- Insulated lid of a cooler that doubles as a seat: 1,000 N on top.
- Datum: the hinge axis at mid-length; distances run forward and up from it.
- Tub: outline 490 × 330 mm, from 13.5 mm behind the axis; rim 5 mm up. Between its knuckles are two gaps of 99.5 mm, centred 98 mm either side, hollowed to 15.5 mm radius.
- Hinge pins: 5.5 mm. The lid must open past upright and rest there.
- Seal: an endless rubber loop, 414 × 240 mm on its centreline, centred 151.5 mm forward. Its finned stem is 8.2 mm wide and 12.3 mm tall: 10 mm goes into the lid, and 2.3 mm stands out below. A lip beside it reaches 5.5 mm below the lid when free; about 40 N bends it flat, and the stem then bears on the rim.
- Two rubber latches on 6.35 mm pins, 130 mm either side, 305.5 mm forward, 26 mm up; eyes 18 mm wide and 16 mm across; 55 N pull each.
- The folding handle passes both ends 247 mm from the middle.
- A soft plug with a 24.5 mm head snaps into the foaming port, at mid-length in the back, 43.5 mm up.
- The shell's bores can come out 0.5 mm small.
- 5,000 a year, outdoors.

A seat that also insulates is best made as a sandwich, so this is one closed polyethylene skin of 3.2 mm, rotomoulded and then foamed through a 21 mm port in its back. Two small vents let the air out. It is 59.5 mm thick, and its underside stands 2.5 mm above the tub's rim, which leaves the seal to carry the load.

Five shallow pans below and four panels on top stiffen the large faces. Two knuckles, 96.5 mm long, fill the tub's gaps with 1.5 mm to spare at each end. Their bores are 6.2 mm, so the pins still turn if the shell comes out small.

The seal's groove is 7 mm wide and 10 mm deep, narrower than the fins, which therefore grip. Each latch hangs in a 21 mm pocket between two 20 mm cheeks, drilled 6.3 mm to hold the pin tight. At 99.5° the rear face meets the tub, with the lid's weight behind the axis.

The model, in build123d:

```python
"""Lid, shut. The origin is on the ground under the cooler's middle, 151.5 mm forward of the hinge axis and 296 mm below it; +y is forward, +z up."""

from functools import cache
from math import radians, tan
from build123d import *

SKIN, EDGE_R, BLEND_R, INNER_R = 3.2, 4, 2.5, 2
LENGTH, CORNER_R = 490, 42
WIDTH = 330
RIM_Z = 301
TOP_Z = 363
TOP_R = 10
GAP = 2.5
LID_Z, LID_DRAFT = RIM_Z + GAP, 1
PORT_Z = 339.5
PORT_D = 21
PORT_SEAT = 36
NOTCH_L, NOTCH_Z, NOTCH_DEPTH = 57, 345, 3.5
VENT_X, VENT_Z, VENT_D, DIMPLE_R, DIMPLE_DEPTH = 125, 337.5, 1, 9, 0.7
LID_SEAM_Z = 317
SEAM_END = 120
SEAM_R = 3
SEAM_H = 0.15
WELL_L = 378
WELL_W = 204
WELL_R = 25
LEDGE = 11
PAN_PITCH, PANS = 74, 5  # ribbed underside of the lid
KNUCKLE_R = 13.5
KNUCKLE_L = 98
KNUCKLE_PLAY = 1.5
HINGE_Y, HINGE_Z, COVE_R = KNUCKLE_R - WIDTH / 2, 296, KNUCKLE_R + 2
COVE_IN, COVE_OUT = (KNUCKLE_L - KNUCKLE_PLAY) / 2, (3 * KNUCKLE_L + KNUCKLE_PLAY) / 2
LID_BASE = HINGE_Z - KNUCKLE_R
PIN_FREE = 6.2  # the lid's bore, still free on the pin when it is moulded 0.5 small
GROOVE_W, GROOVE_DEPTH, GROOVE_R = 7, 10, 2.5
GASKET_OUT = LEDGE + 7
GASKET_L, GASKET_W, GASKET_R = WELL_L + 2 * GASKET_OUT, WELL_W + 2 * GASKET_OUT, WELL_R + GASKET_OUT
LATCH_X = 130
LATCH_Y = 154
LATCH_Z = 322
POCKET_W, POCKET_Y, POCKET_Z, CHEEK = 21, 142, 342, 20
LATCH_PIN_HOLE = 6.3
LATCH_PIN_L = POCKET_W + 2 * CHEEK
CHEEK_IN, CHEEK_OUT = LATCH_X - LATCH_PIN_L / 2, LATCH_X + LATCH_PIN_L / 2
SIDES = (-1, 1)


def on_end(side, x, y, z):
    """A place whose z axis points out of that end of the cooler."""
    return Pos(side * x, y, z) * Rot(0, side * 90, 0)


def both_ends(start, end):
    return [(start, end), (-end, -start)]


RELIEFS = [(-COVE_IN - KNUCKLE_PLAY, COVE_IN + KNUCKLE_PLAY), *both_ends(COVE_OUT - KNUCKLE_PLAY, LENGTH)]
POCKETS = both_ends(LATCH_X - POCKET_W / 2, LATCH_X + POCKET_W / 2) + both_ends(CHEEK_OUT, LENGTH) + [(-CHEEK_IN, CHEEK_IN)]
PORT = Pos(0, NOTCH_DEPTH - WIDTH / 2, PORT_Z) * Rot(90, 0, 0)
VENTS = [Pos(side * VENT_X, (VENT_Z - LID_SEAM_Z) * tan(radians(LID_DRAFT)) - WIDTH / 2, VENT_Z) * Rot(90, 0, 0) for side in SIDES]
LID_HOLES = [
    *[(on_end(side, CHEEK_OUT, LATCH_Y, LATCH_Z), LATCH_PIN_HOLE, LATCH_PIN_L + 1) for side in SIDES],
    *[(vent, VENT_D, SKIN + 1) for vent in VENTS],
    (PORT, PORT_D, 10),
]


def bottom(part):
    return part.faces().sort_by(Axis.Z)[0]


def top(part):
    return part.faces().sort_by(Axis.Z)[-1]


def grown(solid, amount):
    return offset(solid, amount, mode=Mode.PRIVATE)


def sharp_edges(part):
    beside = {}
    for face in part.faces():
        for edge in face.edges():
            beside.setdefault(edge, []).append(face)
    return ShapeList(edge for edge, faces in beside.items()
                     if len(faces) == 2 and faces[0].normal_at(edge @ 0.5).dot(faces[1].normal_at(edge @ 0.5)) < 0.995)


def blended(solid, radius=INNER_R):
    """The powder leaves no sharp corner."""
    return solid.fillet(radius, sharp_edges(solid))


def recess(sketch, depth, slope, radius):
    """A cutter that sinks from a sketch's faces, with sloping sides and a blended floor."""
    with BuildPart() as cutter:
        extrude(sketch, -depth, taper=slope)
        fillet(cutter.edges().group_by(Axis((0, 0, 0), sketch.faces()[0].normal_at()))[0], radius)
    return cutter.part


def notches(sketch, spans):
    """Cutters of one side profile between pairs of x, with blended ends."""
    with BuildPart() as cutter:
        for start, end in spans:
            extrude(sketch.moved(Pos(start, 0, 0)), end - start)
        fillet(cutter.faces().filter_by(Axis.X).edges(), BLEND_R)
    return cutter.part


def mirrored(half):
    return half + [(-x, z) for x, z in half[::-1]]


def drill(diameter, depth):
    """A drilled hole along -z, with its point."""
    r = diameter / 2
    with BuildPart() as hole:
        with BuildSketch(Plane.XZ):
            Polygon((0, 1), (0, -depth - 0.6 * r), (r, -depth), (r, 1), align=None)
        revolve(axis=Axis.Z)
    return hole.part


def drills(holes):
    return [place * drill(*sizes) for place, *sizes in holes]


def seam(z, end):
    """The bead that a joint of the mould leaves round the back, and forward to y = end."""
    inset = SEAM_R - SEAM_H
    x, y = LENGTH / 2 - inset, WIDTH / 2 - inset
    with BuildPart() as bead:
        with BuildLine(Plane.XY.offset(z)):
            FilletPolyline(*mirrored([(x, end), (x, -y)]), radius=CORNER_R - inset)
        with BuildSketch(Plane.XZ.offset(-end)), Locations((x, z)):
            Circle(SEAM_R)
        sweep()
    return bead.part


def hinge_core(diameter):
    """The rod that moulds the knuckles' bores"""
    return on_end(1, -LENGTH / 2, HINGE_Y, HINGE_Z) * Solid.make_cylinder(diameter / 2, LENGTH)


def sleeved(room, bore):
    """The skin round the core rod is a closed sleeve through each knuckle"""
    return blended(room - hinge_core(bore + 2 * SKIN), 1.5)


@cache
def lid_surfaces():
    """The outside of the lid's skin, and the room within that skin."""
    with BuildSketch(Plane.YZ) as relief, Locations((HINGE_Y, HINGE_Z)):
        ramp = COVE_R * tan(radians(15))
        Polygon((-40, -30), (ramp + 45 / tan(radians(30)), -30), (ramp, COVE_R), (-40, COVE_R), align=None)
        fillet(relief.vertices().group_by(Axis.Y)[-1].sort_by(Axis.X)[-1], COVE_R)
        fillet(relief.vertices().group_by(Axis.Y)[0] + relief.vertices().group_by(Axis.X)[0], 3)
    with BuildSketch(Plane.YZ) as pocket, Locations((POCKET_Y, POCKET_Z)):
        RectangleRounded(70, 70, 6, align=(Align.MIN, Align.MAX))
    with BuildSketch(Plane.XZ.offset(WIDTH / 2)) as notch:
        with Locations((0, NOTCH_Z)):
            RectangleRounded(NOTCH_L, 40, 6, align=(Align.CENTER, Align.MIN))
        with Locations((0, PORT_Z + 10)):
            SlotCenterToCenter(20, PORT_SEAT, rotation=90)
        fillet(notch.vertices().filter_by_position(Axis.Y, NOTCH_Z - 1, NOTCH_Z + 1).sort_by_distance((0, NOTCH_Z))[:2], 4)
    with BuildSketch(-Plane.XY.offset(LID_Z - 1)) as pans, GridLocations(PAN_PITCH, 0, PANS, 1):
        RectangleRounded(PAN_PITCH - 12, WELL_W - 14, 16)
    with BuildSketch(Plane.XY.offset(TOP_Z + 1)) as panels, GridLocations(218, 138, 2, 2):
        RectangleRounded(200, 120, 20)
    with BuildSketch(-Plane.XY.offset(LID_Z - 1)) as groove:
        RectangleRounded(GASKET_L + GROOVE_W, GASKET_W + GROOVE_W, GASKET_R + GROOVE_W / 2)
        RectangleRounded(GASKET_L - GROOVE_W, GASKET_W - GROOVE_W, GASKET_R - GROOVE_W / 2, mode=Mode.SUBTRACT)
    seat, channel = recess(notch.sketch, NOTCH_DEPTH, 35, 1.5), recess(groove.sketch, GROOVE_DEPTH + 1, 0, GROOVE_R)
    with BuildPart() as lid:
        with BuildSketch(Plane.XY.offset(LID_BASE)):
            RectangleRounded(LENGTH, WIDTH, CORNER_R)
            offset(amount=(LID_SEAM_Z - LID_BASE) * tan(radians(LID_DRAFT)))  # full size at the seam
        extrude(amount=TOP_Z - LID_BASE, taper=LID_DRAFT)
        fillet(top(lid).edges(), TOP_R)
        fillet(bottom(lid).edges(), KNUCKLE_R - 1)
        with BuildSketch(Plane.YZ) as side:  # the underside, with the knuckles as one bar
            with Locations((-WIDTH, LID_Z)):
                Rectangle(2 * WIDTH, 100, align=Align.MIN)
            with Locations((HINGE_Y + KNUCKLE_R, LID_BASE)):
                RectangleRounded(70, 70, KNUCKLE_R, align=(Align.MAX, Align.MIN))
            fillet(side.vertices().sort_by_distance((HINGE_Y + KNUCKLE_R, LID_Z))[0], BLEND_R)
        extrude(amount=LENGTH, both=True, mode=Mode.INTERSECT)
        add(notches(relief.sketch, RELIEFS), mode=Mode.SUBTRACT)
        add(notches(pocket.sketch, POCKETS), mode=Mode.SUBTRACT)
        add([recess(pans.sketch, 6, 45, 5), recess(panels.sketch, 3.5, 45, 4)], mode=Mode.SUBTRACT)
        room = blended(grown(lid.part, -SKIN))
        add(seat, mode=Mode.SUBTRACT)
        fillet(sharp_edges(lid).filter_by(lambda edge: edge.center().Y < 0).filter_by_position(Axis.Z, PORT_Z - PORT_SEAT / 2, TOP_Z - 1), 2)
        fillet(sharp_edges(lid), EDGE_R)
    return blended(lid.part - channel) + seam(LID_SEAM_Z, -SEAM_END), sleeved(blended(room - [grown(channel, SKIN), grown(seat, SKIN)]), PIN_FREE)


def dimples():
    """The shallow marks in which the foam's vents are drilled."""
    return [vent * Pos(0, 0, DIMPLE_R - DIMPLE_DEPTH) * Solid.make_sphere(DIMPLE_R) for vent in VENTS]


outside, room = lid_surfaces()
with BuildPart() as lid:
    add(outside)
    add([*dimples(), hinge_core(PIN_FREE), room], mode=Mode.SUBTRACT)
    add(drills(LID_HOLES), mode=Mode.SUBTRACT)

result = lid.part
```
